- Load terminal and heat source of one breaker pole. At 100 A it should give about 4 W to warm a bimetal, with the terminal at most 50 K above 40 °C air.
- Datum: the case's load end and the panel behind it.
- Wire clamp: a lug with a window 11 wide and its floor 23.5 off the panel. An M10 screw presses the wire down onto the strap, 26 off the panel. An M4 screw comes up from below, 9.7 in, and ends at 25.7.
- Bimetal, 11 wide, and magnet core sit on opposite faces of an upright part, 26 and 23.5 in. Their 2 mm rivets are at ±2.3, 15.25 off the panel.
- Braid: 7.4 wide, landing 49 to 55.5 in, 7 off the panel.
- Pole housing: a slot 2.9 high round the foot, with side pockets 16.5 across from 35.8 to 42.2 in.
- Wire pull: 236 N.
- 300,000 a year.

Four watts at 100 A means 4 / 100² = 0.4 mΩ. Copper of this shape would have about 0.0175 x 0.055 / 30 = 0.03 mΩ and give only 0.3 W, so I use nickel silver. The exact resistance is to be measured.

The strap is 2.5 x 12, pierced and bent in a progressive die, then tapped and silver plated. Terminal, heater and foot are one piece, which saves a joint that would add heat of its own.

The terminal tongue narrows to 10 to enter the lug. Its M4 thread is 2.5 deep, and the screw stops 0.3 below the face that the wire lies on. At this hole the full pull gives 236 / ((10 - 4) x 2.5) = 16 N/mm².

The rivet holes sit midway up the upright, clear of both bends. They cut the section to 19.5 mm², which adds heat just where the bimetal is fixed.

Wings 16 across on the foot sit in the housing's pockets and keep a pull on the wire from dragging the foot along.

The part in FreeCAD (millimetres):

```python
"""Heater strap."""

import FreeCAD as App
import Part
from FreeCAD import Vector

PLAY = 0.1
LENGTH = 130
SIDES = (-1, 1)
TERMINAL_Y = 9.7
PAD_Z = 26
POCKET_Y = 17
HEATER_T, HEATER_W, HEATER_R, HEATER_Y, TONGUE_W = 2.5, 12, 2, 23.5, 10
HEATER_Z, HEATER_END, WING_W, WING_Y, TERMINAL_SCREW = 4.5, 57, 16, (36, 42), 4
STRAP_RIVET, HEATER_RIVETS = 2, [(s * 2.3, 15.25) for s in SIDES]


def rounded(*corners, r=0):
    """Sketches a polygon with corners of radius r; a third number gives a corner its own."""
    points, bends = [Vector(c[0], c[1], 0) for c in corners], []
    for before, point, after, corner in zip(points[-1:] + points, points, points[1:] + points, corners):
        radius = corner[2] if len(corner) == 3 else r
        a, b = (before - point).normalize(), (after - point).normalize()
        run, middle = radius * (a + b).Length / (a - b).Length, radius * (2 / (a - b).Length - 1)
        bends.append([point + a * run, point + (a + b).normalize() * middle, point + b * run] if radius else [point])
    edges = []
    for bend, following in zip(bends, bends[1:] + bends):
        if len(bend) > 1:
            edges.append(Part.Arc(*bend).toShape())
        edges.append(Part.makeLine(bend[-1], following[0]))
    return Part.Face(Part.Wire(edges))


def both_sides(edge):
    return [*edge, *[(-x, y) for x, y in reversed(edge)]]


tapped = True

# Section of the bent strip, drawn in XY and stood up in YZ
section = rounded(
    (3, PAD_Z - HEATER_T),
    (HEATER_Y, PAD_Z - HEATER_T, HEATER_R),
    (HEATER_Y, HEATER_Z, HEATER_R + HEATER_T),
    (HEATER_END, HEATER_Z),
    (HEATER_END, HEATER_Z + HEATER_T),
    (HEATER_Y + HEATER_T, HEATER_Z + HEATER_T, HEATER_R),
    (HEATER_Y + HEATER_T, PAD_Z, HEATER_R + HEATER_T),
    (3, PAD_Z),
)
section.Placement = App.Placement(Vector(-WING_W / 2, 0, 0), App.Rotation(Vector(1, 1, 1), 120))
heater = section.extrude(Vector(WING_W, 0, 0))

# Outline seen from above
tongue = rounded(*both_sides([(TONGUE_W / 2, 0), (TONGUE_W / 2, POCKET_Y), (HEATER_W / 2, POCKET_Y + 1), (HEATER_W / 2, HEATER_END)]))
wings = rounded(*both_sides([(WING_W / 2, y) for y in WING_Y]), r=1)
up = Vector(0, 0, PAD_Z)
outline = tongue.extrude(up).fuse(wings.extrude(up)).removeSplitter()
heater = heater.common(outline)

if tapped:
    heater = heater.cut(Part.makeCylinder(TERMINAL_SCREW / 2, PAD_Z + 1, Vector(0, TERMINAL_Y, 0)))
for x, z in HEATER_RIVETS:
    heater = heater.cut(Part.makeCylinder((STRAP_RIVET + PLAY) / 2, LENGTH, Vector(x, 0, z), Vector(0, 1, 0)))

result = heater.removeSplitter()
Part.show(result)
```
